- Carries a foam tyre and turns freely on a bare wire axle, on a 29 g aeroplane.
- Datum: the point on the axle where the wire's inboard bend ends; distances run outboard.
- Axle: 0.8 mm steel wire, straight from 0 to 7.8. Inboard of 0 the wire rises and slopes away, about 0.7 inboard for each 1 of height.
- Outboard stop: a flat cap, 7.4 across, at 6.1.
- Tyre: soft foam, 21 outside, 11.6 bore and 5.6 wide. It is stretched on without glue and mustn't slip off outboard.
- Load: 1.6 N on one wheel in a hard landing.
- Wet grass and grit; no lubrication.
- 100,000 a year.

It needs a large seat for the tyre and a tiny bore for the wire, with little material between. A polypropylene moulding gives both, runs dry on steel and takes up no water.

The tyre sits on a drum 12 mm across and 6.2 mm long, which stretches its bore by 0.4 mm. A disc 15 mm across closes the outboard end and keeps the tyre from leaving that way. Walls are 0.8 mm.

Inside the drum a boss 2.8 mm across carries a 1.0 mm bore, which leaves 0.2 mm of play for grit. The boss is 5.6 mm long, so the wheel can lean by only about 2°. It starts 1.4 mm inside the drum's open end. The drum can then reach back past the wire's bend while the bore stays on straight wire, with about 0.5 mm of end play in all.

The tool parts at the disc's rim, and one core forms drum and boss.

CAD program (build123d, mm):

```python
"""Wheel hub. z points outboard from the open side of the drum."""

from build123d import *

DRUM_D = 12
DRUM_L = 6.2
DISC_D = 15
WHEEL_WALL = 0.8
BOSS_D, BOSS_FROM, WHEEL_BORE = 2.8, 1.4, 1

r, wall, lean, outer = DRUM_D / 2, WHEEL_WALL, 0.07, DRUM_L + WHEEL_WALL
with BuildPart() as hub:
    with BuildSketch(Plane.XZ) as section:
        Polygon((r - wall + lean, 0), (r - 0.3, 0), (r - lean, 0.4), (r, DRUM_L), (DISC_D / 2, DRUM_L), (DISC_D / 2, outer - 0.2), (DISC_D / 2 - 0.2, outer),
                (WHEEL_BORE / 2, outer), (WHEEL_BORE / 2, BOSS_FROM + 0.2), (WHEEL_BORE / 2 + 0.2, BOSS_FROM), (BOSS_D / 2 - lean, BOSS_FROM), (BOSS_D / 2, DRUM_L),
                (r - wall, DRUM_L), align=None)
        fillet([v for v in section.vertices() if abs(v.Y - DRUM_L) < 0.01 and v.X < r + 0.01], wall / 3)
    revolve(axis=Axis.Z)

result = hub.part
```
